An optical encoder needs a stationary body that holds its two bearings, its light source and its circuit board true to a spinning glass disc, 20,000 times a year. From the front face, the bearings (24 mm outside, 5 mm wide) lie at 0 to 5 and 6.2 to 11.2 mm with a spring washer pressing them apart, the 36 mm disc at 13.6 to 14.6 mm, and the 50 mm board's face at 16.4 mm, its mask 0.2 mm from the disc; the board has M2 screws at 22 mm radius, at 30, 150 and 270°, and a 4.7 mm LED shines rearward at 15.5 mm radius, 225°. Angles run counterclockwise, seen from the rear. A flat spring ring, 47 to 51 mm across, is screwed to the front with M3 at 16.5 mm radius, at 90 and 270°, and must bend freely; screw heads beside the body start at a 25.7 mm radius.

Only 0.2 mm separates mask and disc, so the board's seat must be square to the bearings. I turn the body from 6061 bar, then lay it on the board's seat while the bearing seat is bored.

- The seat is 24.02 mm, a slip fit for bonding the outer rings. A lip of 22 mm bore, 0.8 mm thick, stops the rear one at 11.2 mm.
- Behind the lip a 38 mm room gives the disc 1 mm all round. The rim left between 38 and 50 mm carries the board and its M2 threads.
- At 50 mm outside the body clears the neighbouring screw heads by 0.7 mm.
- The front 1.5 mm is reduced to 41 mm, so the spring ring touches only where it is screwed.
- A 4.8 mm hole through the floor holds the LED parallel to the axis and leaves 1.1 mm of wall to the bearing.

The part in FreeCAD (millimetres):

```python
"""Encoder body."""

import math

import FreeCAD as App
import Part
from FreeCAD import Vector

COVER_AT = 141
PITCH = {2: 0.4, 3: 0.5, 4: 0.7, 6: 1}
PILOT_H = 5.5
ENCODER_BEARING = (15, 24, 5, 17.9)
LEAF_AT = COVER_AT + PILOT_H
LEAF_T = 0.3
LEAF_SCREW_R = 16.5
ENCODER_AT = LEAF_AT + LEAF_T
ENCODER_D, ENCODER_H, ENCODER_NOSE = 50, 16.4, (41, 1.5)
ENCODER_LIP, ENCODER_ROOM_D = (22, 0.8), 38  # the lip lies behind the bearings
PRELOAD_WASHER_H = 1.2
ENCODER_BEARINGS = [ENCODER_AT, ENCODER_AT + ENCODER_BEARING[2] + PRELOAD_WASHER_H]
ENCODER_LIP_AT = ENCODER_BEARINGS[1] + ENCODER_BEARING[2]
TRACK_R = 15.5
LED_ANGLE = 225
BOARD_SCREW_R, BOARD_SCREW_ANGLES = 22, (30, 150, 270)
LED_BORE = 4.8


def slope(degrees):
    return math.tan(math.radians(degrees))


def polar(radius, degrees):
    return radius * math.cos(math.radians(degrees)), radius * math.sin(math.radians(degrees))


def ring_of(radius, angles):
    return [polar(radius, a) for a in angles]


def half_section(points):
    """The outline (radius, z) of a round body."""
    corners = [Vector(r, 0, z) for r, z in points]
    return Part.Face(Part.makePolygon(corners + corners[:1]))


def holes(places, d, depth, plane, point=False):
    """Holes sunk from a plane against its normal; point: they end in the drill's point."""
    profile = half_section([(0, 0), (d / 2, 0), (d / 2, -depth), (0, -depth - point * d / 2 * slope(20))])
    hole = profile.revolve(Vector(0, 0, 0), Vector(0, 0, 1), 360)
    return [hole.transformed((plane * App.Placement(Vector(x, y, 0), App.Rotation())).toMatrix()) for x, y in places]


def tap_drill_depth(size, thread):
    return thread + 3 * PITCH[size]


def tapped(places, size, thread, plane):
    """Blind tapped holes: the thread at its major diameter, and the tap drill's hole below it."""
    return holes(places, size, thread, plane) + holes(places, size - PITCH[size], tap_drill_depth(size, thread), plane, point=True)


def from_rear(z):
    return App.Placement(Vector(0, 0, z), App.Rotation())


def from_front(z):
    """Seen from the front: x stays, y turns over."""
    return App.Placement(Vector(0, 0, z), App.Rotation(Vector(1, 0, 0), 180))


def turned_over(places):
    return [(x, -y) for x, y in places]


LEAF_THREAD = 6.5
LEAF_TABS, LED_PLACE, BOARD_SCREWS = ring_of(LEAF_SCREW_R, (90, 270)), polar(TRACK_R, LED_ANGLE), ring_of(BOARD_SCREW_R, BOARD_SCREW_ANGLES)
ENCODER_LIP_Z, ENCODER_SEAT_R, BOARD_THREAD = ENCODER_LIP_AT - ENCODER_AT, ENCODER_BEARING[1] / 2 + 0.01, 5
ENCODER_FLOOR_Z = ENCODER_LIP_Z + ENCODER_LIP[1]
ENCODER_OUTSIDE = [(ENCODER_NOSE[0] / 2, 0), (ENCODER_NOSE[0] / 2, ENCODER_NOSE[1]), (ENCODER_D / 2 - 0.3, ENCODER_NOSE[1]), (ENCODER_D / 2, ENCODER_NOSE[1] + 0.3), (ENCODER_D / 2, ENCODER_H)]
ENCODER_ROOM = [(ENCODER_ROOM_D / 2, ENCODER_H), (ENCODER_ROOM_D / 2, ENCODER_FLOOR_Z), (ENCODER_LIP[0] / 2, ENCODER_FLOOR_Z)]
ENCODER_SEAT = [(ENCODER_SEAT_R + 0.3, 0), (ENCODER_SEAT_R, 0.5), (ENCODER_SEAT_R, ENCODER_LIP_Z), (ENCODER_LIP[0] / 2, ENCODER_LIP_Z)]

body = half_section(ENCODER_OUTSIDE + ENCODER_ROOM + ENCODER_SEAT[::-1]).revolve(Vector(0, 0, 0), Vector(0, 0, 1), 360)
cutters = tapped(LEAF_TABS, 3, LEAF_THREAD, from_front(0))
cutters += holes(turned_over([LED_PLACE]), LED_BORE, ENCODER_H, from_front(0))
cutters += tapped(BOARD_SCREWS, 2, BOARD_THREAD, from_rear(ENCODER_H))
for cutter in cutters:
    body = body.cut(cutter)

result = body.removeSplitter()
Part.show(result)
```
